This shaft turns one finger of a robot gripper. A worm wheel drives it at its middle and a crank on each end swings the finger. Distances are from mid-length, mm.
- Worm wheel: 10 thick, centred, bore 10, held by a 4 mm hardened cross pin.
- Two bushes, bore 10, from 7 to 14 on each side.
- Two cranks, bore 10, from 14.15 to 22.15 on each side, each held by a 3 mm hardened cross pin at 18.15. Both pins point the same way, 112° from the wheel's pin.
- The pins must sit without play, or the fingertips rattle.
- Torque: 15 N m at peak enters at the middle, and half leaves at each end. The wheel's teeth also push the shaft sideways with 660 N. Swing 44°.
- Grease inside, lab air at the ends.
- Make 20 a year.

Every bore on this shaft is 10 mm, so it needs no steps: bright C45 bar, sawn to 44 mm and ground for the bushes. Its ends then lie 0.15 mm inside the cranks' outer faces, where they catch nothing. Left sharp from the saw, they would scrape the bushes as the shaft is pushed in, so each has a 0.5 mm chamfer. The cranks and bushes keep it in place sideways.

Keys or flats would leave some play, so the three cross holes are reamed 0.025 mm under their pins, which press in.

The wheel's hole is the weakest section. Each half of the shaft carries 7.5 N m, and with the 4 mm hole taken off, 7,500/(196 − 67) = 58 MPa in shear. The teeth's push between the bushes, 660·21/4 = 3,470 N mm, adds up to 3,470/(98 − 67) = 112 MPa in bending. That still leaves some room for the notch at the hole's edge. Oil is enough against rust, and a coating would spoil the running fit.

CAD program (build123d, mm):

```python
"""Crank shaft."""

from build123d import *

PIN_TIGHT = 0.025  # the cross holes are this much smaller than their pins
PALM_CHEEK = 13
SECTOR_TURN = 202
LINK_T = 8
CRANK_SHAFT = 10
CRANK_SHAFT_L = 44
END_CHAMFER = 0.5  # leads each end into the bushes without scraping them
DRIVE_PIN = 4
CRANK_PIN = 3
LINK_IN = PALM_CHEEK + 1.15  # inner face of the cranks, beside the bushes


def rod(d, z0, z1):
    return Solid.make_cylinder(d / 2, z1 - z0, Plane.XY.offset(z0))


def plain(d, depth, over=1):
    """A hole that runs down from the origin."""
    return rod(d, -depth, over)


def cut(tool, *places):
    """Takes the tool's shape out of the part being built, at each place."""
    with Locations(*(places or [Pos()])):
        add(tool, mode=Mode.SUBTRACT)


def radially(r, z, angles):
    """Places on a cylinder whose z points outward."""
    return [Rot(0, 0, a) * Pos(r, 0, z) * Rot(0, 90, 0) for a in angles]


SHAFT_PINS = [(DRIVE_PIN, 0, SECTOR_TURN - 90), (CRANK_PIN, LINK_IN + LINK_T / 2, 0), (CRANK_PIN, -LINK_IN - LINK_T / 2, 0)]

with BuildPart() as shaft:
    add(rod(CRANK_SHAFT, -CRANK_SHAFT_L / 2, CRANK_SHAFT_L / 2))
    chamfer(shaft.edges().filter_by(GeomType.CIRCLE), END_CHAMFER)
    for d, z, angle in SHAFT_PINS:
        cut(plain(d - PIN_TIGHT, CRANK_SHAFT + 1), *radially(CRANK_SHAFT / 2, z, [angle]))

result = shaft.part
```
